The barrel of our surgical saw needs a closure at its rear. The service bench opens it only to change the motor; nobody should undo it by hand in theatre.

Measured forwards from the barrel's rear face, the barrel has a 37 mm bore 6 mm deep, then an M36 x 1.5 thread to 15.5 mm. The barrel is 45 mm wide there, and its outer edge is rounded to 1.5 mm. The motor's leads loop back to 12 mm from the face, within the middle 28 mm, and must not be pinched.

The saw is washed and steamed at 134 °C. The steriliser draws a vacuum first, so the joint sees about 1 bar outwards and then 2 bar inwards. The seal is a 34 x 1.5 O-ring. Quantity: 2,000 a year.

Vacuum pulls on the cap with 0.1 MPa x 1,075 mm2 = 108 N, which is little for an M36 thread. Sealing and access decide the shape.

It is turned from 6061-T6 bar. A 36.95 mm spigot fills the smooth bore and carries the O-ring in a groove 34.6 mm across. The gap is 1.2 mm, so the 1.5 mm cord is squeezed by 20%. The thread starts behind a relief groove and ends 14 mm deep. The ring therefore runs in the smooth bore and never on the thread. In its groove the ring is 37.6 mm across and stands 0.3 mm proud of the bore all round, and the bore's mouth is drawn with a square edge, which can nick the rubber as the cap is screwed in. I am therefore asking the barrel's designer to add, before the barrel is made, a 20° lead-in there, 37.8 mm wide at the face and 1.1 mm deep; the ring's groove starts at 1.3 mm, clear of it.

A 30 mm hollow, open to the front, starts 3 mm inside the barrel's face and leaves the leads their loop. The outer disc is 42 mm across, just inside the barrel's width, and stands out only 2.2 mm.

Two blind holes, 3 mm wide and 24 apart, take a pin spanner. They give fingers nothing to turn, and 2.2 mm of metal stays under them.

The part in FreeCAD (millimetres):

```python
"""Rear cap."""

import FreeCAD as App
import Part
from FreeCAD import Vector

FIT = 0.05
GLAND = 2.4
GLAND_W = 2
MOUTH_D = 37
BARREL_M = 36
NOSE_D = 42
SPIGOT_L, SPIGOT_RELIEF, CAP_T = 14, 5, 2.2
CAP_HOLLOW, CAP_HOLES, SPANNER_HOLE = (30, -3), 24, 3
NOSE_GROOVES = [(MOUTH_D - GLAND, 1.3, GLAND_W)]  # clear of the lead-in that the barrel still needs, 1.1 deep
REAR_CAP_SHAPE = [
    (NOSE_D - 6, -CAP_T),
    (NOSE_D, -CAP_T + 1),
    (NOSE_D, 0),
    (MOUTH_D - FIT, 0),
    (MOUTH_D - FIT, SPIGOT_RELIEF),
    (BARREL_M, SPIGOT_RELIEF),
    (BARREL_M, SPIGOT_L - 1),
    (BARREL_M - 2, SPIGOT_L),
]
REAR_CAP_GROOVES = [*NOSE_GROOVES, (BARREL_M - 2.3, SPIGOT_RELIEF, 2.5)]


def section(outline):
    """The half section between a turned outline and the z axis."""
    corners = [(0, outline[0][1]), *outline, (0, outline[-1][1])]
    points = [Vector(d / 2, 0, z) for d, z in corners]
    return Part.Face(Part.makePolygon(points + points[:1]))


def groove(d, z, w, outside=60):
    base = Vector(0, 0, z)
    return Part.makeCylinder(outside / 2, w, base).cut(Part.makeCylinder(d / 2, w, base))


cap = section(REAR_CAP_SHAPE).revolve(Vector(0, 0, 0), Vector(0, 0, 1), 360)

hollow = Part.makeCylinder(CAP_HOLLOW[0] / 2, SPIGOT_L + CAP_HOLLOW[1], Vector(0, 0, -CAP_HOLLOW[1]))
cap = cap.cut(hollow)

for d, z, w in REAR_CAP_GROOVES:
    cap = cap.cut(groove(d, z, w))

for x in (-CAP_HOLES / 2, CAP_HOLES / 2):  # for a pin spanner
    cap = cap.cut(Part.makeCylinder(SPANNER_HOLE / 2, SPANNER_HOLE, Vector(x, 0, -CAP_T)))

result = cap.removeSplitter()
Part.show(result)
```
